A servo motor's rotor turns at 4,000 rpm and has to be balanced in two planes, to about 9 g mm in each. Neither its magnets nor its steel core may be drilled for this. Your part sits at each end of the 70 mm core, so 4,000 are needed a year.

It goes on a knurled steel seat of 28.05 mm diameter, and lies flat against the core and the ends of the magnets. Those are 70.4 mm across their outside. A glass band, wound over the magnets under tension, runs on over this part and needs support there. Allow for 100 K of warming. You may use up to 5 mm along the shaft at each end; at the front, the 32 mm shoulder that your part rests against will be turned to suit.

The part is there to be drilled, so it is a plain ring of metal in the right place. It touches the magnets' ends, where steel would lead flux from pole to pole. Aluminium 6061-T6 doesn't, and it drills easily.

The outside is 70.4 mm, level with the magnets, so the band runs across without a step. At 3 mm thick, a flat-bottomed 6 mm hole, 2 mm deep, takes out 0.15 g. At a radius of 30 mm that corrects 4.6 g mm, about half the tolerance, so single holes are a fine enough step. They need a flat-ended cutter: a common 6 mm drill has a 1.8 mm point, which at this depth would run 0.8 mm into the core.

The bore is 28 mm, a press fit of 0.05 mm. Over 100 K aluminium outgrows the steel by about 0.03 mm on this diameter, so some grip remains, and the knurl helps. Turning from bar gives bore, faces and 0.5 mm chamfers.

CAD program (build123d, mm):

```python
"""Balance plate."""

from build123d import *

LEAD = 0.5  # lead-in chamfers
CORE_D = 64
CORE_BORE = 28
MAGNET_T = 3.2
BALANCE_T = 3
ROTOR_D = CORE_D + 2 * MAGNET_T


def outline(points, plane=Plane.XY):
    """A closed outline; a third number rounds that corner."""
    with BuildSketch(plane) as sketch:
        with BuildLine():
            Polyline(*[p[:2] for p in points], close=True)
        make_face()
        for x, y, radius in (p for p in points if len(p) == 3):
            fillet(sketch.vertices().sort_by_distance((x, y, 0))[0], radius)
    return sketch.sketch


def section(points):
    """Half the section of a round feature, as (radius, z)."""
    return outline(points, Plane.XZ)


def ring_contours(bore, outside, length, chamfer=LEAD):
    """Outside and inside of a plain ring with chamfered edges, each from the top down."""
    r, big = bore / 2, outside / 2
    return ([(big - chamfer, length), (big, length - chamfer), (big, chamfer), (big - chamfer, 0)],
            [(r + chamfer, length), (r, length - chamfer), (r, chamfer), (r + chamfer, 0)])


def turned_ring(outside, inside):
    with BuildPart() as ring:
        revolve(section(outside + inside[::-1]), Axis.Z)
    return ring.part


BALANCE_PLATE = ring_contours(CORE_BORE, ROTOR_D, BALANCE_T)

result = turned_ring(*BALANCE_PLATE)
```
